Twelve air valves, 2.5 kg in all, sit on this panel in a closed box. From its centre (x, y in mm), each valve has two M5 x 16 screws through 9 mm feet, spaced along x: (60, -50) 108 apart; (-62, 0) 108; (-58, -56) 100; (-40, -120) 98; (75, 133) 72; (85, 97) 60; (80, 70) 72; (-84, 36) 64; (-85, 70) 60; (80, 15) 72; (-10, 62) 52; (-50, 160) 80. Four M6 screws on 232 x 320 hold the panel on the box floor. Hoses leave through that floor at (-60, 112) and (76, -115), in grommets with 34 mm collars. The box is 294 x 394 inside, with posts filling its corners beyond x 129 and y 179. We need 150 a year.

The valve screws reach 7 mm past the feet, so the panel must offer at least that much thread. At 8 mm thick it takes all of it, 1.4 diameters in aluminium, and the screws do not touch the box floor. No nuts are needed behind, so a valve can be changed from the front.

The outline is 250 x 360 mm. That holds every screw and stays 4 mm inside the corner posts, so the panel drops straight in. Two 42 mm windows clear the grommets' collars by 4 mm all round. The four fixing holes are 6.6 mm.

With 24 tapped holes and two windows in a flat sheet, laser cutting suits 150 a year. The 24 holes are then drilled 4.2 mm and tapped M5, because a laser leaves a hole only half as wide as the sheet is thick too rough and tapered for a good thread. Aluminium 6061-T6 is light, and it is anodised.

CAD program (build123d, mm):

```python
"""Turret panel."""

from collections import namedtuple
from build123d import *

CLEAR = {3: 3.4, 4: 4.5, 5: 5.5, 6: 6.6, 8: 9, 10: 11, 12: 13.5, 16: 17.5, 20: 22}
MAIN = 12
FEED = 6
SIGNAL = 4
Case = namedtuple("Case", "w h depth lid screws_x screws_y")
TURRET_CASE = Case(300, 400, 150, 25, 232, 320)
PANEL_T = 8
PANEL_MARGIN = 25
PANEL_WINDOW = 42
TURRET_WAYS = {"arm": ((-60, 112, 0), (0, 0, -1)), "low": ((76, -115, 0), (0, 0, -1)), "top": ((0, 200, 90), (0, 1, 0)),
               "under": ((85, -200, 95), (0, -1, 0)), "brake": ((35, -200, 60), (0, -1, 0)), "sense": ((150, 75, 90), (1, 0, 0))}
Valve = namedtuple("Valve", "at size ports knob")
TURRET_VALVES = {
    "Isolating valve": Valve((60, -50), (120, 44, 35), {"in": (36, 0, MAIN), "out": (-30, 0, MAIN), "pilot": (8, -13, SIGNAL), "park": (-6, 13, SIGNAL)}, None),
    "Distributor": Valve((-62, 0), (120, 30, 25), {"in": (0, 0, MAIN), "relay": (-38, 0, MAIN), "arm": (20, 0, FEED), "tool": (37, 6, SIGNAL), "empty": (37, -6, SIGNAL)}, None),
    "Air fuse": Valve((-58, -56), (112, 30, 30), {"in": (34, 0, MAIN), "out": (-34, 0, MAIN)}, None),
    "Relay valve": Valve((-40, -120), (110, 70, 45), {"in": (-28, -26, MAIN), "low": (24, -20, MAIN), "top": (28, 18, MAIN), "pilot": (-8, -24, SIGNAL)}, (-2, 4, 26, 24)),
    "Threshold valve": Valve((75, 133), (84, 36, 30), {"in": (22, -8, SIGNAL), "tee": (22, 8, SIGNAL), "out": (-22, 8, SIGNAL)}, (0, 0, 20, 20)),
    "Delay valve": Valve((85, 97), (72, 20, 26), {"in": (16, 0, SIGNAL), "out": (-16, 0, SIGNAL)}, (0, 0, 12, 10)),
    "Lock valve": Valve((80, 70), (84, 20, 20), {name: (22 - 11 * k, 0, SIGNAL) for k, name in enumerate(("in", "pilot", "low", "top", "open"))}, None),
    "Set-down valve": Valve((-84, 36), (76, 30, 26), {"in": (18, 7, SIGNAL), "pilot": (18, -7, SIGNAL), "out": (-18, 7, SIGNAL)}, (0, 0, 18, 16)),
    "Ramp valve": Valve((-85, 70), (72, 24, 20), {"in": (-16, 0, SIGNAL), "out": (16, 0, SIGNAL)}, (0, 0, 12, 10)),
    "Empty regulator": Valve((80, 15), (84, 44, 35), {"in": (-22, -12, SIGNAL), "out": (-22, 12, SIGNAL)}, (8, 0, 28, 34)),
    "Shuttle valve": Valve((-10, 62), (64, 20, 20), {"a": (15, 0, SIGNAL), "b": (0, 0, SIGNAL), "c": (-15, 0, SIGNAL)}, None),
    "Brake manifold": Valve((-50, 160), (92, 20, 20), {name: (28 - 14 * k, 0, SIGNAL) for k, name in enumerate(("lock", "park", "a", "b", "c"))}, None),
}
VALVE_EDGE = 6
SIDES = (1, -1)


def corners(w, h=None):
    return [(sx * w / 2, sy * (h or w) / 2) for sx in SIDES for sy in SIDES]


def pair(pitch):
    return [(s * pitch / 2, 0) for s in SIDES]


def on(face, points):
    return [face * Pos(*p) for p in points]


def holes(d, *places):
    with Locations(*places):
        Hole(d / 2)


def valve_holes(valve):
    return on(Pos(*valve.at), pair(valve.size[0] - 2 * VALVE_EDGE))


case = TURRET_CASE
valves = TURRET_VALVES
ways = TURRET_WAYS

with BuildPart() as plate:
    with BuildSketch():
        RectangleRounded(case.w - 2 * PANEL_MARGIN, case.h - 2 * PANEL_MARGIN + 10, 8)
    extrude(amount=PANEL_T)
    holes(CLEAR[6], *corners(case.screws_x, case.screws_y))
    holes(5, *[at for valve in valves.values() for at in valve_holes(valve)])
    holes(PANEL_WINDOW, *[at for at, way in ways.values() if way[2]])

result = plate.part
```
